Horizontal rails join the front and rear posts of a press workstation at three heights on each side. One rail design serves all six places.

1. The posts' facing sides are 630 mm apart and have 8 mm slots.
2. Each end is held by a bought clamp connector. Its bolt lies on the rail's axis, in a hole of 6.8 mm; its 12 mm cross bush sits 20 mm from the end and is tightened from one side.
3. Panels, panes and cable clips fasten to any of the four sides with nuts for 8 mm slots.
4. The posts offer a face 40 mm wide.
5. Worst load: a 45 kg worktop and 50 kg of parts, all taken at mid-span by one rail.
6. Indoor use, with some oil.
7. Yearly need: 720.

Slots on all four sides and a central hole for the connector point to a standard 40 x 40 mm slotted profile in aluminium 6063-T6. It is sawn to 630 mm, the clear distance between the posts.

Each end gets one 12 mm cross hole, 20 mm from the cut. It is 30 mm deep, so it crosses the 6.8 mm core and goes 10 mm past the axis, which gives the bush a seat on both sides of the bolt. Both holes enter from the same face, so both connectors are tightened from one side.

The load is 95 kg, or 932 N. At mid-span of 630 mm it gives 147 N m. The section has about 11 cm⁴, so the stress is 26 MPa and the sag about 0.6 mm with the ends taken as free to tilt. A heavier profile would gain nothing here.

CAD program (CadQuery, mm):

```python
"""Side rail."""

import cadquery as cq

SIDES = (-1, 1)
CELL = 40
CELL_R = 2
CORE_D = 6.8
SLOT_W = 8.2
SLOT_LIP = 4.5
SLOT_ROOM = 20
SLOT_DEPTH = 12.2
SLOT_FLOOR = 11.2
VOID = 5.6
VOID_AT = 15
ANCHOR_D = 12
ANCHOR_AT = 20
ANCHOR_DEPTH = 30
HALF = CELL / 2
DEPTH = 750
SIDE_OPENING = DEPTH - 3 * CELL

section = (
    cq.Sketch()
    .rect(CELL, CELL)
    .vertices()
    .fillet(CELL_R)
    .reset()
    .circle(CORE_D / 2, mode="s")
    .rarray(2 * VOID_AT, 2 * VOID_AT, 2, 2)
    .rect(VOID, VOID, mode="s")
    .reset()
)
bar = cq.Workplane("XY").placeSketch(section).extrude(SIDE_OPENING / 2, both=True)

floor, lip = HALF - SLOT_DEPTH, HALF - SLOT_LIP
knee = floor + (SLOT_ROOM - SLOT_FLOOR) / 2
half = [
    (floor, -SLOT_FLOOR / 2),
    (knee, -SLOT_ROOM / 2),
    (lip, -SLOT_ROOM / 2),
    (lip, -SLOT_W / 2),
    (HALF, -SLOT_W / 2),
]
slot = (
    cq.Workplane("XY")
    .polyline(half + [(x, -y) for x, y in half[::-1]])
    .close()
    .extrude(SIDE_OPENING / 2, both=True)
)
for angle in (0, 90, 180, 270):
    bar = bar.cut(slot.rotate((0, 0, 0), (0, 0, 1), angle))

anchor_holes = (
    cq.Workplane("YZ", origin=(HALF, 0, 0))
    .pushPoints([(0, s * (SIDE_OPENING / 2 - ANCHOR_AT)) for s in SIDES])
    .circle(ANCHOR_D / 2)
    .extrude(-ANCHOR_DEPTH)
)

result = bar.cut(anchor_holes)
```
